We need the cross-piece that carries a server cabinet's vertical busbar between its two rear uprights. Take the cabinet's centre plane and the rear face of the uprights' flanges as datum. The flanges are steel, 2.5 mm thick, and run from 270 to 306 mm either side of centre. The busbar's housing lies against the front of your part; its flanges, 3 mm thick together, are held by M4 x 8 screws put in from the front, 30 mm either side of centre. Coolant pipes start 20 mm behind the datum face.

Three of these share a busbar of about 26 kg. A server's power clip may push rearward with 100 N right at one of them, and the busbar should give by less than 1 mm. Dry indoor air. 3,000 a year.

A 100 N push in the middle of a 541 mm span decides the thickness. I use S235 flat bar, 30 high and 10 thick. Even with free ends it bends by FL³/48EI = 0.63 mm, at 27 MPa; a 6 mm bar would give 2.9 mm. The busbar's weight, under 90 N a beam, acts on the stiff 30 mm way.

The bar is 612.9 mm long, so it reaches the outer edges of both flanges and can be welded there. It stays 10 mm clear of the pipes.

Two M4 holes are tapped right through, 30 mm either side of centre. The screws enter by 5 mm, more than one diameter, so no nuts are needed behind the beam. The bar is sawn, drilled and tapped, then powder coated with the frame, its threads plugged so that the screws make earth contact.

The model, in FreeCAD:

```python
"""Busbar beam. The origin is the bar's middle, 5 mm behind the datum face; x points to the rear."""

import FreeCAD as App
import Part
from FreeCAD import Vector

SIDES = (-1, 1)
THIN = 1.5
BAY_W = 537.9
UPRIGHT_FLANGE = 36
WEB_Y = BAY_W / 2 + THIN
BEAM = (10, 30)
BEAM_L = 2 * (WEB_Y + UPRIGHT_FLANGE)
CAGE_SCREW_Y = 30


beam = Part.makeBox(BEAM[0], BEAM_L, BEAM[1], Vector(-BEAM[0] / 2, -BEAM_L / 2, -BEAM[1] / 2))
holes = [
    Part.makeCylinder(4 / 2, BEAM[0] + 2, Vector(-BEAM[0] / 2 - 1, s * CAGE_SCREW_Y, 0), Vector(1, 0, 0))
    for s in SIDES
]
result = beam.cut(holes)
Part.show(result)
```
